Please design the seat that holds a small brushless motor upright on a flat mounting plate.

Take the motor's underside as datum. A round spigot, 7.98 mm in diameter, reaches 5.5 mm below it, and the shaft goes on to 7 mm below. The shaft must not stand out under the seat. The motor's fixed base is 14 mm across at the datum. Its bell, 25 mm across, turns from 2.5 mm above. The mounting plate takes four M2 screws on a 19 mm circle, with 4 mm heads on top of the seat.

The motor lifts with 7 N and twists with 0.107 N m. It should come out for service without disturbing the plate. Expect vibration, and dry weather. We use three on each aircraft, thirty a year.

Everything here is round about one axis, so it is turned from 6061-T6 bar, with the screw holes drilled in a jig.

The height is 7 mm, which brings the shaft's end level with the underside. An 8 mm bore takes the spigot. The collar is 14 mm across, like the motor's base, and gives a 3 mm wall. That is six turns of thread for one M3 set screw, which grips the spigot against 0.107 / 0.004 = 27 N at its surface. It goes in with medium-strength thread lock, since nothing else keeps the motor from lifting out if vibration loosens it. The screw's axis is 4.6 mm up, so it clears the flange and still meets the spigot. Loosening it frees the motor while the foot stays on its plate.

The flange is 25 mm across and 2 mm thick. The M2 heads sit on it 0.5 mm off the collar and 1 mm inside the rim.

CAD program (CadQuery, mm):

```python
"""Motor foot. z = 0 on the mounting plate; the motor's underside, the brief's datum, lies at z = 7."""

import cadquery as cq

M2_CLEAR = 2.4
FOOT_D, FOOT_FLANGE, FOOT_H, FOOT_COLLAR_D, FOOT_PCD = 25, 2, 7, 14, 19
FOOT_SET_Z = 4.6
EDGE = 0.3  # lead-in chamfers
SPIGOT_D = 8

collar = cq.Workplane("XY").circle(FOOT_COLLAR_D / 2).extrude(FOOT_H)
set_screw = (
    cq.Workplane("XZ")
    .center(0, FOOT_SET_Z)
    .circle(3 / 2)
    .extrude(-FOOT_COLLAR_D)
)  # M3

foot = (
    cq.Workplane("XY")
    .circle(FOOT_D / 2)
    .extrude(FOOT_FLANGE)
    .union(collar)
    .faces(">Z")
    .workplane(origin=(0, 0, 0))
    .hole(SPIGOT_D)  # takes the motor's spigot
    .faces(">Z")
    .edges()
    .chamfer(EDGE)
    .faces(">Z")
    .workplane(origin=(0, 0, 0))
    .polarArray(FOOT_PCD / 2, 45, 360, 4)
    .hole(M2_CLEAR)
    .cut(set_screw)
)

result = foot
```
